Design the contact that joins one insulated core of a network cable to a jack's spring wire. A plug holds eight, side by side at 1.02 mm pitch, so 160 million are needed a year. Heights are from two ledges in its plastic slot.

- Above the ledges the pocket is 3.6 long. Below them the slot is 2.6 long, and narrows from 0.37 to 0.34 wide.
- The core lies along the slot in a channel 1.04 across, centred 2.17 below. It is 0.9 over its insulation, with a 0.5 conductor, solid or stranded.
- The contact ships with its top edge 2.52 above the ledges, held in place and clear of the channel. A tool drives it down once, to 1.40, where it must stop and stay.
- The spring wire then slides on the top edge at 13 to 24 degrees, with about 1 N, for 500 matings.
- It carries 1.5 A, with 30 milliohms at most for the circuit.

At 1.02 pitch the contact has to be thin, and it has to pierce, stop and hold in one straight push. A flat blade of 0.35 phosphor bronze does this, stamped in a progressive die, which suits 160 million a year.

Its shoulders sit 1.4 under the top edge, so they land on the ledges at the final height. The barbs are 2.8 across in a 2.6 slot and bite 0.1 at each end. They lie 0.28 below the ledges as shipped, so they hold from the start.

The blade is 4.05 deep. Its two points first clear the channel by 0.12, then end 0.48 past the core's centre. They are coined from opposite faces to 0.05 thick, to enter on either side of the conductor's centre line.

The spring wire rides on corners of 0.5 radius. The edge is chamfered 0.06 on both sides, so that no burr meets the wire, and is plated with gold over nickel for low resistance and wear.

The model, in CadQuery:

```python
"""Contact blade. Contact edge along x at y = 0; under it the shoulders, neck, barbs and two pointed prongs."""

import cadquery as cq

BLADE_L, BLADE_H, BLADE_T = 3.5, 4.05, 0.35
CROWN_HALF, CROWN_FOOT, CROWN_D, CROWN_R = 1.2, 1.5, 0.55, 0.5
CROWN_BREAK = 0.06  # coined along both sides of the contact edge, so that no burr meets the jack's spring wire
EYE_DIA, EYE_D = 0.7, 0.95
SEAT_D, NECK_HALF, NECK_R = 1.4, 1.1, 0.15
BARB_HALF, BARB_D = 1.4, 2.8  # low enough to bite as shipped
FLANK_HALF, FLANK_D, PRONG_HALF = 1.15, 3.45, 0.75
ARCH_HALF, ARCH_D, ARCH_R = 0.2, 2.9, 0.25
POINT_L, POINT_T = 0.9, 0.05  # coined from opposite faces, the points part strands and meet a solid conductor on either side of its centre line

right = [(CROWN_HALF, 0), (CROWN_FOOT, -CROWN_D), (BLADE_L / 2, -CROWN_D), (BLADE_L / 2, -SEAT_D),
         (NECK_HALF, -SEAT_D), (NECK_HALF, -BARB_D), (BARB_HALF, -BARB_D), (FLANK_HALF, -FLANK_D),
         (PRONG_HALF, -BLADE_H), (ARCH_HALF, -ARCH_D)]
left = [(-x, y) for x, y in reversed(right)]

blade = (
    cq.Workplane("XY")
    .polyline(right + left).close()
    .moveTo(0, -EYE_D).circle(EYE_DIA / 2)
    .extrude(BLADE_T)
)
for half, radius in ((CROWN_HALF, CROWN_R), (NECK_HALF, NECK_R), (ARCH_HALF, ARCH_R)):
    blade = blade.edges("|Z").filter(lambda e: abs(abs(e.Center().x) - half) < 0.001).fillet(radius)

blade = blade.edges("not |Z").filter(lambda e: e.Center().y > 0.01 - CROWN_D).chamfer(CROWN_BREAK)

# one prong is bevelled on the upper face, the other on the lower
for side, face in ((1, BLADE_T), (-1, 0)):
    bevel = (
        cq.Workplane("YZ")
        .polyline([(-BLADE_H, face), (-BLADE_H, face - side * (BLADE_T - POINT_T)), (POINT_L - BLADE_H, face)])
        .close()
        .extrude(side * BARB_HALF)
    )
    blade = blade.cut(bevel)

result = blade
```
